- Ties the inside corners of a machine frame made of slotted 40 × 80 mm profile. 12 per machine, 720 a year; indoors.
- Datum: the upright line where two faces meet at a right angle, at the rails' mid-height.
- First face: a post from 0 to 40 mm, with an upright slot at 20 mm; beyond it a rail 80 mm high, with level slots 20 mm above and below mid-height.
- Second face: another rail, 80 mm high, with the same two level slots.
- Every slot takes M8 nuts.
- At four of the twelve places there is no post, and the first face is all rail. There the second rail, a beam under a robot, presses down with up to 550 N from the robot's weight.
- Sheet flanges begin 92 mm from the datum on the first face and 64 mm on the second.

One piece has to hold three profiles, and at 720 a year it should need no welding. I laser-cut it from 4 mm mild steel and bend it once.

The legs are 80 and 50 mm, inside the flanges' limits of 92 and 64. The height of 76 mm stays 2 mm inside the rail's edges above and below. The long leg has one hole at 20 mm for the post and two at 60 mm for the rail; the short leg has two at 30 mm. All are 9 mm, for M8.

Two screws per rail stop it from turning. The 550 N act about 58 mm from the long leg's pair, which stands 40 mm apart: 550 × 58/40 = 800 N level and 275 N down, or 850 N on each screw. At a friction of 0.15 that needs 5.7 kN of clamping, which an M8 gives.

CAD program (CadQuery, mm):

```python
"""Corner bracket."""

import cadquery as cq

CLEAR = {3: 3.4, 4: 4.5, 5: 5.5, 6: 6.6, 8: 9, 10: 11}
CELL = 40
BRACKET_T, BRACKET_LEGS, BRACKET_H = 4, (80, 50), 76
BRACKET_POST_HOLE = [(CELL / 2, 0)]
BRACKET_LONG_HOLES = [(1.5 * CELL, -CELL / 2), (1.5 * CELL, CELL / 2)]
BRACKET_SHORT_HOLES = [(30, -CELL / 2), (30, CELL / 2)]


def make_corner_bracket():
    long, short = BRACKET_LEGS
    t = BRACKET_T
    bracket = (
        cq.Workplane("XY")
        .polyline([(0, 0), (long, 0), (long, t), (t, t), (t, short), (0, short)])
        .close()
        .extrude(BRACKET_H / 2, both=True)
    )
    bracket = bracket.edges(cq.selectors.NearestToPointSelector((0, 0, 0))).fillet(2 * t)
    bracket = bracket.edges(cq.selectors.NearestToPointSelector((t, t, 0))).fillet(t)

    long_holes = (
        cq.Workplane("XZ", origin=(0, t, 0))
        .pushPoints(BRACKET_POST_HOLE + BRACKET_LONG_HOLES)
        .circle(CLEAR[8] / 2)
        .extrude(t)
    )
    short_holes = (
        cq.Workplane("YZ")
        .pushPoints(BRACKET_SHORT_HOLES)
        .circle(CLEAR[8] / 2)
        .extrude(t)
    )
    return bracket.cut(long_holes).cut(short_holes)


result = make_corner_bracket()
```
